This M4 x 0.7 screw clamps a removable fan holder to a cooler and must stay in the holder when undone. We need 30,000 a year.

Distances are down from the underside of its head when tight. A spring washer, 9 mm across and 0.5 mm thick, comes first. Then the holder, which has an M4 tapped hole from 0.5 to 2.9 mm. The anchor's own M4 thread runs from 8.7 to 15.7 mm, below a funnel 7.6 mm wide at the mouth.

Fitters carry only a T30 driver and cannot see the funnel as they lower the holder; expect 2.5 mm of error. Undone, the screw must leave the anchor's thread completely before it is stopped by the holder. It holds against fan vibration and 20 g shocks on about 0.2 kg.

The screw passes once through the holder's thread and must then hang loose in it. A neck 3 mm in diameter does this, as it is thinner than the core of an M4 thread.

The neck's length follows from the release. The screw is 15 mm long with its thread starting at 9 mm. After 8.5 turns it has risen 5.95 mm, its full thread has left the anchor, and its upper end is still 0.15 mm below the holder's thread.

The end tapers to a 2 mm point over 1.2 mm, which the funnel catches up to 2.8 mm off centre.

The head is low and wide, 10.4 mm by 3.2 mm, and covers the washer. Its T30 recess is 2 mm deep.

I have it cold-headed in 23MnB4 steel, with the thread rolled and the neck turned. The neck is the thinnest loaded section, so the screw is hardened to class 8.8 and then nickel plated.

CAD program (CadQuery, mm):

```python
"""Captive screw."""

from math import cos, radians, sin
import cadquery as cq

t30 = [(r * cos(radians(30 * i)), r * sin(radians(30 * i))) for i, r in enumerate([3.3, 1.85] * 6)]
t30_tip, t30_valley = 0.46, 1.1
head_d, head_h, head_socket = 10.4, 3.2, 2
neck_d = 3
neck_l = 9
thread = 4
screw_l = 15
point_d = 2
point_l = 1.2


def screw_head():
    r = head_d / 2
    return [(r - 0.4, 0), (r, 0.4), (r, head_h - 1.4), (r - 1.4, head_h), (0, head_h)]


def socket_outline():
    """The six-lobed outline, with its tips and valleys rounded."""
    wire = cq.Wire.makePolygon([cq.Vector(x, y, 0) for x, y in t30], close=True)
    wire = wire.fillet2D(t30_tip, [v for v in wire.Vertices() if v.Center().Length > 3])
    return wire.fillet2D(t30_valley, [v for v in wire.Vertices() if v.Center().Length < 2])


r, n = thread / 2, neck_d / 2
screw = (
    cq.Workplane("XZ")
    .polyline([(0, -screw_l), (point_d / 2, -screw_l), (r, point_l - screw_l), (r, -neck_l), (n, -neck_l), (n, 0), *screw_head()])
    .close()
    .revolve(360, (0, 0, 0), (0, 1, 0))
)
socket = (
    cq.Workplane("XY")
    .add(socket_outline())
    .toPending()
    .extrude(head_socket)
    .translate((0, 0, head_h - head_socket))
)

result = screw.cut(socket)
```
